A ball nut inside a tube pulls the single cord that closes the thumb of a powered glove. This part joins cord and nut.

- Datum: the nut's front shoulder is z = 0, the screw's axis is z, and +z points to the cord's exit.
- Nut: 11 mm long behind the shoulder, with an M10 x 0.75 spigot 6 mm long in front. A 6 mm screw passes through.
- Tube: 14 mm bore, with two grooves along ±x, 3 mm wide and 15.6 mm across, to stop rotation.
- A stop collar, 8.8 mm in diameter, meets the part at z = 43.
- Cord: 1.2 mm, leaving parallel to the axis at radius 5.5 mm, 130 degrees from +x. It ends in a spliced eye 1.8 mm thick.
- Pull: 220 N. The nut's balls must not take the tilting moment.
- For a cord change, the front 8 mm is wound out of the tube.
- A 3 x 1 mm magnet faces outward at z = 40, 40 degrees from +x.
- 50 a year.

The cord pulls beside the screw, which makes 220 N × 5.5 mm = 1.2 Nm of tilt. I turn the part's length into a lever: a 13.9 mm head at the front slides in the 14 mm bore. About 46 mm from the middle of the nut, it takes the moment with some 26 N, on the side away from the cord.

The eye lies in a groove 1.85 mm wide and 9.6 mm in diameter, directly behind the head. It ends 7.6 mm from the front, so it comes clear of the tube for a cord change. One curved slot, open outward, leads the cord to its exit.

At the groove, bending and pull add up to about 23 MPa, little for 7075. The 12 mm shank is bored to 9 mm, which saves 2 g. Two lugs, 15.4 mm across and 2.9 mm wide, run in the grooves.

Thread, rear face and head are turned in one set-up so that they run true. Hard anodising sealed with PTFE suits the sliding faces.

The part in OpenSCAD (millimetres):

```openscad
// Thumb hook. The tendon's eye lies in the groove, and its one leg leaves by a slot; the head bears on the bore on the side away from that slot.

$fn = 96;
eps = 0.01;

TENDON_D = 1.2;
TENDON_BORE = 1.6;
STROKE = 64;
THUMB_STROKE = 38;
EDGE_BREAK = 0.3;
NUT_THREAD = 10;
NUT_PITCH = 0.75;
HOOK_D = 13.7;
HOOK_LENGTH = 17;
HOOK_BORE = 6.4;
HOOK_NECK = 12;
LUG_D = 15.4;
LUG_WIDTH = 2.9;
LUG_LENGTH = 4;
LUG_ROOT = 1.2;
HOOK_THREAD_DEPTH = 7.2;
HOOK_DRILL_DEPTH = 8.4;
MAGNET = [3, 1];
MAGNET_Z = 14;
MAGNET_ANGLE = 40;
MAGNET_PLAY = 0.1;
MAGNET_FLOOR = HOOK_D / 2 - EDGE_BREAK - MAGNET[1];
THUMB_SHANK = STROKE - THUMB_STROKE;
THUMB_HEAD_D = 13.9;
THUMB_HEAD_CHAMFER = 0.6;
SHANK_BORE = 9;
SHANK_BORE_DEPTH = 32;
SHANK_DRILL_POINT = 140;
PORT_RADIUS = 5.5;
SLOT_RADIUS = 3;
SLOT_Z = 13.5;
GROOVE_D = 9.6;
GROOVE_WIDTH = 1.85;
SLOT_FLOOR = PORT_RADIUS - TENDON_D / 2;
GROOVE_Z = SLOT_Z - SLOT_RADIUS + TENDON_BORE / 2;
WRAP_RADIUS = SLOT_RADIUS - (TENDON_BORE - TENDON_D) / 2;  // of the taut tendon

// The solid of revolution of a profile of [diameter, z].
module turned(profile) {
    rotate_extrude()
        polygon([for (p = profile) [p[0] / 2, p[1]]]);
}

// On a round face at height z, looking out at this angle from +x.
module radial(z, radius, angle) {
    translate([0, 0, z])
        rotate([0, 0, angle])
            translate([radius, 0, 0])
                rotate([0, 90, 0])
                    children();
}

module lug_outline() {
    offset(r = -LUG_ROOT)
        offset(delta = LUG_ROOT) {
            circle(d = HOOK_NECK);
            square([LUG_D + 2, LUG_WIDTH], center = true);
        }
}

module upright_slot(length, width) {
    hull()
        for (y = [-length / 2, length / 2])
            translate([0, y])
                circle(d = width);
}

// Cutters for the lugs, the tendon's slot and the magnet's seat.
module mill_hook(body_d, shank = 0) {
    translate([0, 0, -eps])
        linear_extrude(LUG_LENGTH + 2 * eps)
            difference() {
                circle(r = LUG_D);
                lug_outline();
            }

    rotate([0, 0, MAGNET_ANGLE])
        translate([0, SLOT_FLOOR + body_d, 0])
            rotate([90, 0, 0])
                linear_extrude(body_d)
                    translate([WRAP_RADIUS, shank + SLOT_Z + HOOK_LENGTH / 2])
                        difference() {
                            upright_slot(HOOK_LENGTH, 2 * SLOT_RADIUS + TENDON_BORE);
                            upright_slot(HOOK_LENGTH, 2 * SLOT_RADIUS - TENDON_BORE);
                            translate([0, -HOOK_LENGTH])
                                square([body_d, 2 * HOOK_LENGTH]);
                        }

    radial(shank + MAGNET_Z, MAGNET_FLOOR, MAGNET_ANGLE)
        cylinder(d = MAGNET[0] + MAGNET_PLAY, h = body_d / 2 - MAGNET_FLOOR + eps);
}

core_d = NUT_THREAD - NUT_PITCH;
e = EDGE_BREAK;
c = THUMB_HEAD_CHAMFER;
groove_start = THUMB_SHANK + GROOVE_Z - GROOVE_WIDTH;
head = THUMB_SHANK + GROOVE_Z;
length = THUMB_SHANK + HOOK_LENGTH;
point = (SHANK_BORE - HOOK_BORE) / 2 / tan(SHANK_DRILL_POINT / 2);

difference() {
    turned([
        [NUT_THREAD, e], [NUT_THREAD + 2 * e, 0],
        [LUG_D, 0], [LUG_D, LUG_LENGTH],
        [HOOK_NECK, LUG_LENGTH], [HOOK_NECK, groove_start],
        [GROOVE_D, groove_start], [GROOVE_D, head],
        [THUMB_HEAD_D - 2 * e, head], [THUMB_HEAD_D, head + e],
        [THUMB_HEAD_D, length - c], [THUMB_HEAD_D - 2 * c, length],
        [HOOK_BORE, length], [HOOK_BORE, SHANK_BORE_DEPTH + point],
        [SHANK_BORE, SHANK_BORE_DEPTH], [SHANK_BORE, HOOK_DRILL_DEPTH],
        [core_d, HOOK_DRILL_DEPTH], [core_d, HOOK_THREAD_DEPTH],
        [NUT_THREAD, HOOK_THREAD_DEPTH]
    ]);
    mill_hook(THUMB_HEAD_D, THUMB_SHANK);
}
```
